This is the cushion between a load-carrying exoskeleton's lumbar plate and the wearer's back. The datum is the centre of its rear face.

The cushion fills a sewn cover that measures 192 × 216 × 30 mm outside, in 0.5 mm cloth, with 44 mm corners and a 12.5 mm round along its front edge. A metal plate, 120 × 140 × 3 mm with 12 mm corners, lies centred on the datum, flush with the rear face. It must slide in and out from below, so that the pad can be washed. Screw ends on the plate reach 5.7 mm forward of the rear face.

The plate is pierced by windows; its lower half, with about 5,300 mm² of metal, presses forward with about 200 N in a shock. The wearer sweats, and wears the pad for whole shifts. Fifty are needed a year.

Closed-cell polyethylene foam of about 45 kg/m³ spreads the plate's push and soaks up no sweat, and a router can cut every feature without a mould, which suits 50 a year.

The outside follows the cover less its cloth: 191 × 215 × 29.5 mm, with 43.5 mm corners and a 12 mm front round. A pocket in the rear face is 122 mm wide and 6 mm deep, so it clears the plate by 1 mm a side and the screw ends by 0.3 mm. It runs out through the foot, which lets the plate slide in from below. In front of it 23.5 mm of foam remains.

Twenty vents of 22 mm, at 28 mm pitch, go right through the pocket's floor to let sweat out. The webs between them are 6 mm. Under the metal of the plate's lower half about 2,800 mm² of foam is left, so 200 N makes about 0.07 N/mm². That squeezes this foam by about a third, to some 16 mm, and the screw ends, which stand 2.7 mm ahead of the plate, stay about 13 mm from the front cloth. Soft upholstery foam gives way at less than a tenth of that pressure: it would go flat, and the wearer's back would meet the screw ends.

The part in CadQuery (millimetres):

```python
"""Lumbar foam."""

import cadquery as cq

PLATE_THICK = 3
PLATE_WIDTH = 120
PLATE_HEIGHT = 140
LUMBAR = (192, 216, 30, 44, 12.5)
LINING = 0.5
LUMBAR_POCKET = (PLATE_WIDTH + 2, PLATE_HEIGHT + 2, PLATE_THICK + 3)
VENT_D, VENT_PITCH = 22, 28


def cushion(size, inset=0):
    width, height, thick, corner, edge = size
    return (
        cq.Workplane("XY")
        .box(
            width - 2 * inset,
            height - 2 * inset,
            thick - inset,
            centered=(True, True, False),
        )
        .edges("|Z")
        .fillet(corner - inset)
        .faces(">Z")
        .edges()
        .fillet(edge - inset)
    )


size = LUMBAR
pocket = LUMBAR_POCKET

width, height, depth = pocket
recess = (
    cq.Workplane("XY")
    .box(width, 2 * height, depth, centered=(True, True, False))
    .edges("|Z")
    .fillet(12)
    .translate((0, -height / 2, 0))
)
vents = (
    cq.Workplane("XY")
    .rarray(VENT_PITCH, VENT_PITCH, width // VENT_PITCH, height // VENT_PITCH)
    .circle(VENT_D / 2)
    .extrude(size[2])
)

result = cushion(size, LINING).cut(recess).cut(vents)
```
